- Spans a V-block and takes the screw that clamps round shanks of 4 to 25 mm for grinding.
- Datum: the V's apex and the block's front face.
- Block: 40 mm wide, its top 14 mm above the apex. Each side has two grooves, 6 mm wide and 4 mm deep, their edges chamfered 0.5 mm, centred 1.5 mm above and 11 mm below the apex. They are open at the front.
- Shanks: their tops lie 4.8 to 30.2 mm above the apex.
- Screw: M6 × 40, 17 mm behind the front, with 20 mm of travel. Its pad is 10 mm in diameter and 11 mm long.
- Force: 1.5 kN in use, about 6 kN if overtightened (both estimates).
- It turns with the block, above a chuck 75 mm from the spindle's axis.
- It is moved between grooves by hand, in coolant and grit.
- 1,000 a year.

One ring covers the range by hanging at two heights. In the lower grooves its crown clears the 11 mm pad on shanks up to about 20 mm. In the upper ones it sits 12.5 mm higher and takes the rest.

The form is a 68 mm ring, 11 mm thick, turned from tube, then bored 1.75 mm off centre, towards the crown, and milled open at the bottom. Its 41.5 mm opening passes the block with 0.75 mm each side. Two lugs, 5.6 mm high, reach 3.5 mm into the grooves. The inside corners have 1.5 mm radii, and the necks beside them are 5 mm thick.

The crown is weakest, because the M6 thread takes 6 of its 11 mm. In use each lug pulls 750 N at 18 mm from the middle: on a section modulus of 93 mm³, chamfers taken off, 13,500 / 93 = 145 MPa. Overtightening makes that about 580 MPa, so the ring is 42CrMo4, hardened and tempered, then blackened.

CAD program (build123d, mm):

```python
"""Clamp ring.

The origin is the centre of its outside: 13 mm above the V's apex with the ring in the lower grooves,
and 17 mm behind the block's front face. Y points up, Z runs along the block.
"""

from build123d import *

RAIL_W = 6
RAILS = (1.5, -11)
RING_OD, RING_Y = 68, 13
RING_ID = 41.5
RING_CROWN = 11.5
RING_T = 11
RING_EDGE = 1.5
ARCH_EDGE = 0.8
LUG_GAP, LUG_H, LUG_R = 33, 5.6, 1.5
ARCH_Y = (RING_OD - RING_ID) / 2 - RING_CROWN
LUG_TOP = RAILS[1] + RAIL_W / 2 - RING_Y
CLAMP_M = 6
UP = (Align.CENTER, Align.CENTER, Align.MIN)

with BuildPart() as ring:
    Cylinder(RING_OD / 2, RING_T)
    chamfer(ring.edges().filter_by(GeomType.CIRCLE), RING_EDGE)
    with Locations((0, ARCH_Y)):
        Hole(RING_ID / 2)
    chamfer(ring.edges().filter_by(GeomType.CIRCLE).group_by(SortBy.RADIUS)[0], ARCH_EDGE)
    with BuildSketch() as opening:
        with Locations((0, LUG_TOP)):
            Rectangle(RING_ID, ARCH_Y - LUG_TOP, align=(Align.CENTER, Align.MIN))
        fillet(opening.vertices().group_by(Axis.Y)[0], LUG_R)
        Rectangle(LUG_GAP, RING_OD, align=(Align.CENTER, Align.MAX))
        with Locations((0, LUG_TOP - LUG_H)):
            Rectangle(RING_OD, RING_OD, align=(Align.CENTER, Align.MAX))
    extrude(amount=RING_T, both=True, mode=Mode.SUBTRACT)
    with Locations(Rot(-90, 0, 0)):
        Cylinder(CLAMP_M / 2, RING_OD, align=UP, mode=Mode.SUBTRACT)

result = ring.part
```
